Cover panel for one sixth of a hexagonal opening in a lander's deck. Technicians lift it off to reach the wiring.

- Datum: the hexagon's centre. The panel fills a 60° sector, out to a straight edge 420 mm away.
- Neighbours of the same shape lie on both sides. Beyond the straight edge lies the deck's skin, which starts 424 mm from the centre. An even dark line 8 mm wide must show between panels, so each keeps 4 mm from the sector's borders.
- Underneath is a 2.5 mm aluminium frame with a window. The frame reaches 24 mm inward from each border of the sector, and may be tapped.
- The panel carries only itself and must not rattle.
- It must come off with one hand tool, from above.
- Four plain panels are needed a year.

Three screws are the fewest that hold a triangle flat, so there is one near each corner: at 45 mm from the centre on the middle line, and at 406 mm out, 212 mm to either side. All three land on the frame, clear of its window.

The sheet is 1 mm 5052-H32. It rests on a 20 mm ledge all round, and weighs about 0.26 kg: ½ × 408 × 471 × 1 mm³. That is easy to lift out with one hand.

The outline keeps 4 mm from each border, which gives the 8 mm line. The corners have an 8 mm radius, since a sharp 60° point would catch sleeves and bend. Holes are Ø3.2 for M2.5 button screws, whose 4.7 mm heads still cover them; the play lets the panel be shifted until the lines look even. It is laser-cut in one go and has no bends.

The part in build123d (millimetres):

```python
"""Petal."""

from math import cos, radians, sin, sqrt
from build123d import *

LEGS, SIDES = (210, 330, 90), (270, 30, 150)
LONG_R, SHORT_R = 578, 750  # from the middle of the lander's hull to its long and short faces
SHEET = 1.5
SKIN_T = 1
RIM_LINE = 14
LONG_SCREWS, SHORT_SCREWS = (-490, -230, -120, 120, 230, 490), (-150, 150)
BEAM_X = 100
BEAM_SCREWS, SHORT_BEAM_END = (-412, -300, 540, 690), 555
RIM_SCREW = 3
CLEAR = {2: 2.4, 2.5: 2.9, 3: 3.4, 4: 4.5, 5: 5.5, 6: 6.6, 8: 9}
SKIN_HOLE = 3.2  # wide, so that the panel can be shifted until the lines look even
PETAL_R = 485
SEAM = 8
PETAL_CORNER = 8
PETAL_SCREWS = ((45, 0), (406, -212), (406, 212))
GROMMET_HOLE = 16
ARM_GROMMET = (-335, -500)
DISH_GROMMET = (290, 295)
FAIRLEAD_AT = (-622, -62)
FAIRLEAD_SHANK = 12
CAN_D = 44
CAN_PCD = 38
ARM_AT = (-275, -515)
SLEW_PCD = 53
MAST_AT = (0, -165)
MAST_BORE = 25
MAST_PCD = 38
DISH_AT = (280, 245)
BOOM_AT = (-264, 575)
SHOE_RISE = 4
BOOM_ARMS, BOOM_ANGLE = (100, 85, 85, 85, 85, 66, 48, 44, 30), 24
BOOM_FOOT_SCREWS = ((12, -8), (12, 8))
BOOM_MOTOR_X = 166
BOOM_BRACKET_SCREWS = [(BOOM_MOTOR_X + 15, y) for y in (-14, 14)]
HOOP_AT = ((478, 160), (474, 188))
Z = Vector(0, 0, 1)
HIGH = (Align.CENTER, Align.CENTER, Align.MAX)


def polar(r, angle, z=0):
    return Vector(r * cos(radians(angle)), r * sin(radians(angle)), z)


def circle_of(pcd, count, z=0, start=0):
    return [polar(pcd / 2, start + 360 * k / count, z) for k in range(count)]


def spot(frame, *point):
    """A point of a frame, in the frame around it."""
    return (frame * Pos(*point)).position


def facing(at, out, x=None):
    """A frame at a point whose z points out of the face there."""
    return Location(Plane(at, x_dir=x, z_dir=out))


def holes(points, out, d, depth):
    with Locations(*[facing(p, out) for p in points]):
        Cylinder(d / 2, depth, align=HIGH, mode=Mode.SUBTRACT)


def outline(*corners, plane=Plane.XY):
    """A polygon; a corner (x, y, r) is rounded."""
    with BuildSketch() as sketch:
        Polygon(*[c[:2] for c in corners], align=None)
        for c in corners:
            if len(c) > 2:
                fillet(sketch.vertices().sort_by_distance((*c[:2], 0))[0], c[2])
    return plane * sketch.sketch


RIM_POINTS = [spot(Rot(0, 0, a), r - SHEET - RIM_LINE, y) for angles, r, ys in ((SIDES, LONG_R, LONG_SCREWS), (LEGS, SHORT_R, SHORT_SCREWS)) for a in angles for y in ys]
BEAM_POINTS = [Vector(x, y) for x in (-BEAM_X, BEAM_X) for y in BEAM_SCREWS]
DECK_BEAM_POINTS = [p for p in BEAM_POINTS if p.X > 0 or p.Y < SHORT_BEAM_END]
PETAL_REACH = PETAL_R * sqrt(3) / 2
BOOM_SPAN = 2 * BOOM_ARMS[0] * sin(radians(BOOM_ANGLE))
TRACK = Pos(*BOOM_AT) * Pos(sqrt(BOOM_SPAN ** 2 - SHOE_RISE ** 2), 0)
SLEW_POINTS = [Vector(ARM_AT) + p for p in circle_of(SLEW_PCD, 4, start=45)]
MAST_POINTS = [Vector(MAST_AT) + p for p in circle_of(MAST_PCD, 4, start=45)]
DISH_POINTS = [Vector(DISH_AT) + p for p in circle_of(CAN_PCD, 3)]
BOOM_POINTS = [spot(TRACK, *p) for p in BOOM_BRACKET_SCREWS]
BOOM_FOOT_POINTS = [Vector(BOOM_AT) + Vector(p) for p in BOOM_FOOT_SCREWS]
LEAD_GROMMETS = [ARM_GROMMET, DISH_GROMMET]
GROMMETS = [*LEAD_GROMMETS, *HOOP_AT]


def deck_holes(t, place=Pos()):
    """What passes through both the frame and its skins, for a sheet that lies at place."""
    for points, d in ((RIM_POINTS + DECK_BEAM_POINTS, CLEAR[RIM_SCREW]), (SLEW_POINTS, CLEAR[4]), (MAST_POINTS, CLEAR[5]), (DISH_POINTS + BOOM_POINTS + BOOM_FOOT_POINTS, CLEAR[3]),
                      ([ARM_AT], CAN_D + 0.3), ([MAST_AT], MAST_BORE), ([DISH_AT], 20), ([FAIRLEAD_AT], FAIRLEAD_SHANK + 0.3)):
        holes([spot(place.inverse(), p) for p in points], -Z, d, t)


def triangle(inset, corner):
    side = (PETAL_REACH - 3 * inset) / sqrt(3)
    return outline((2 * inset, 0, corner), (PETAL_REACH - inset, -side, corner), (PETAL_REACH - inset, side, corner))


place = None  # a plain panel, so the holes for what stands on the deck are left out

with BuildPart() as part:
    extrude(triangle(SEAM / 2, PETAL_CORNER), SKIN_T, dir=Z)
    holes(PETAL_SCREWS, -Z, SKIN_HOLE, SKIN_T)
    if place:
        deck_holes(SKIN_T, place)
        holes([spot(place.inverse(), p) for p in GROMMETS], -Z, GROMMET_HOLE, SKIN_T)

result = part.part
```
